- Main frame of a camera-carrying racing quadcopter of 88 g; every other part hangs on it. 6,000 a year, and price counts for more than the last gram.
- Datum: centre of the circuit boards' four screws, nose toward -y.
- Motors on top at (±36.9, -25.8) and (±31.3, 32.4): four M2 screws on a 9 mm circle, at 45° to the line from the centre. A 3.2 mm shaft clip projects below each motor's face.
- Circuit boards: M2 screws at (±10, ±10). Posts for the upper plate: M2 at (±8.7, -20) and (±5, 22).
- Camera cage: two upright sheets 1.5 mm thick at x = ±7.85, with tabs 6.06 mm long centred on y = -29.2, to be held tight.
- Battery strap, 10 x 1 mm, rising at x = ±10.5, y = 0. Two 1.6 mm battery leads are tied down at the tail.
- Insulated motor leads lie along the plate and may chafe.
- Loads: 1 N lift at each motor; in a bump, 20 N level toward the centre, 16.4 mm above the plate's middle.
- 50 mm propellers blow down on it.

The motors stand on four arms, so I cut deck and arms as one flat plate and need no joints. Phenolic laminate insulates where a lead chafes, costs little, and is routed without tooling.

The bump sets the thickness. It puts 20 N x 16.4 mm = 328 N mm into an arm. At 2.5 mm thick and 8.2 mm wide at the neck, that is 38 MPa, against about 100. The arms stay narrow, 10 mm at the root, because they lie in the propellers' wash. They widen only round the motor screws.

A 4.5 mm hole under each motor clears the shaft clip. The cage's slots are 6.00 mm long, so the 6.06 mm tabs press in. Across, they are 1.6 mm wide, to allow for the sheet's thickness, and round reliefs at the ends clear the tabs' corners. The strap gets slots of 12 x 1.6 mm. A 2.2 mm hole and a notch in the tail edge take the tie for the battery leads.

The model, in FreeCAD:

```python
"""Bottom plate."""

import FreeCAD as App
import Part
from FreeCAD import Vector
from math import acos, cos, radians, sin, tan

M2_CLEAR = 2.2
STRAP_T = 1.0
PACK_W = 20.0
DECK_T = 2.5
ARM, FRONT_ARM, REAR_ARM = 45.0, -35.0, 46.0
WAIST, NOSE_W, NOSE_Y, TAIL_W, TAIL_Y = 14.5, 11.3, -36.5, 10.0, 25.6
ARM_ROOT = 5.0
MOTOR_PAD = [(-7.3, 4.1, 3), (-2.9, 9.3, 8), (6.8, 6.7, 16)]  # along the arm, across it, corner radius
PAD_TIP, TIP_HOLE_AT, TIP_HOLE = 14.2, 9.0, 2.5
CLIP_HOLE = 4.5
STRAP_X, STRAP_SLOT = (PACK_W + STRAP_T) / 2, (12.0, 1.6)
TIE_Y, TIE_HOLE, TAIL_NOTCH = 21.8, 2.2, (2.0, 1.2)
POSTS = [(8.7, -20.0), (-8.7, -20.0), (5.0, 22.0), (-5.0, 22.0)]
CHEEK_T = 1.5
FOOT_TAB_L = 6.0
FOOT_TAB_Y = -29.2
RELIEF = 1.1
SLOT_PLAY = 0.1
HOLDER_W = 14.2
CHEEK_X = (HOLDER_W + CHEEK_T) / 2
MOTOR_PCD = 9.0
STACK = 20.0
ROTORS = [("rear right", 180 - REAR_ARM, 79, -1, 1), ("front right", 180 - FRONT_ARM, 127, 1, 1), ("rear left", REAR_ARM, 128, 1, 1), ("front left", FRONT_ARM, 107, -1, 1)]


def polar(radius, angle, across=0.0):
    """The point at a radius along a direction, and so far to the left of it."""
    c, s = cos(radians(angle)), sin(radians(angle))
    return radius * c - across * s, radius * s + across * c


def outline(corners):
    """A flat face from its corners (x, y) or (x, y, radius)."""
    points, ends, edges = [Vector(c[0], c[1], 0) for c in corners], [], []
    for k, (p, corner) in enumerate(zip(points, corners)):
        a, b = (points[k - 1] - p).normalize(), (points[(k + 1) % len(points)] - p).normalize()
        radius, half = corner[2] if len(corner) > 2 else 0, acos(max(-1, min(1, a.dot(b)))) / 2
        ends.append((p + a * (radius / tan(half)), p + (a + b).normalize() * (radius / sin(half) - radius), p + b * (radius / tan(half))) if radius else (p,))
    for here, after in zip(ends, ends[1:] + ends[:1]):
        if len(here) == 3:
            edges.append(Part.Arc(*here).toShape())
        if (after[0] - here[-1]).Length > 1e-6:
            edges.append(Part.LineSegment(here[-1], after[0]).toShape())
    return Part.Face(Part.Wire(edges))


def both_sides(half):
    """Corners of one side, followed by their mirror image about x = 0."""
    return half + [(-c[0], *c[1:]) for c in half[::-1] if c[0]]


def hole(x, y, diameter):
    """A cutter for a round hole through the plate."""
    return Part.makeCylinder(diameter / 2, DECK_T, Vector(x, y, 0))


def slot(start, end, width):
    """A cutter for a round-ended slot, from one end's centre to the other's."""
    a, b = Vector(start[0], start[1], 0), Vector(end[0], end[1], 0)
    along = (b - a).normalize() * (width / 2)
    across = Vector(-along.y, along.x, 0)
    edges = [
        Part.LineSegment(a - across, b - across).toShape(),
        Part.Arc(b - across, b + along, b + across).toShape(),
        Part.LineSegment(b + across, a + across).toShape(),
        Part.Arc(a + across, a - along, a - across).toShape(),
    ]
    return Part.Face(Part.Wire(edges)).extrude(Vector(0, 0, DECK_T))


ARMS = [rotor[1] for rotor in ROTORS]
STACK_HOLES = [(x * STACK / 2, y * STACK / 2) for x in (1, -1) for y in (-1, 1)]
MOTOR_HOLES = [polar(MOTOR_PCD / 2, 45 + 90 * k) for k in range(4)]


def arm_outline(angle, start, end):
    """Corners of one arm, from the body at x = start round the motor pad and back to the body at x = end."""
    def root(x, across, radius):
        return (*polar((x + across * sin(radians(angle))) / cos(radians(angle)), angle, across), radius)
    return [root(start[0], -ARM_ROOT, start[1]), *[(*polar(ARM + a, angle, -c), r) for a, c, r in MOTOR_PAD], (*polar(ARM + PAD_TIP, angle), 3),
            *[(*polar(ARM + a, angle, c), r) for a, c, r in MOTOR_PAD[::-1]], root(end[0], ARM_ROOT, end[1])]


notch_w, notch_d = TAIL_NOTCH
side = [(NOSE_W, NOSE_Y, 3.5), *arm_outline(FRONT_ARM, (NOSE_W, 2.0), (WAIST, 6)), *arm_outline(REAR_ARM, (WAIST, 6), (TAIL_W, 1.2)),
        (TAIL_W, TAIL_Y, 3), (notch_w + 0.8, TAIL_Y, 1), (notch_w - 0.6, TAIL_Y - notch_d, 1.2)]
plate = outline(both_sides(side)).extrude(Vector(0, 0, DECK_T))

cutters = []
for angle in ARMS:
    cutters.append(hole(*polar(ARM, angle), CLIP_HOLE))
    for x, y in MOTOR_HOLES:
        cutters.append(hole(*polar(ARM + x, angle, y), M2_CLEAR))
    cutters.append(hole(*polar(ARM + TIP_HOLE_AT, angle), TIP_HOLE))
for x, y in STACK_HOLES + POSTS:
    cutters.append(hole(x, y, M2_CLEAR))
cutters.append(hole(0, TIE_Y, TIE_HOLE))

strap_l, strap_w = STRAP_SLOT
for x in (STRAP_X, -STRAP_X):
    reach = (strap_l - strap_w) / 2
    cutters.append(slot((x, -reach), (x, reach), strap_w))

tab_w, tab_l = CHEEK_T + SLOT_PLAY, FOOT_TAB_L - RELIEF
for x in (CHEEK_X, -CHEEK_X):
    cutters.append(Part.makeBox(tab_w, tab_l, DECK_T, Vector(x - tab_w / 2, FOOT_TAB_Y - tab_l / 2, 0)))
    for y in (FOOT_TAB_Y - tab_l / 2, FOOT_TAB_Y + tab_l / 2):
        reach = (tab_w + 0.2) / 2
        cutters.append(slot((x - reach, y), (x + reach, y), RELIEF))  # reliefs for the tabs' corners

for cutter in cutters:
    plate = plate.cut(cutter)

result = plate.removeSplitter()
Part.show(result)
```
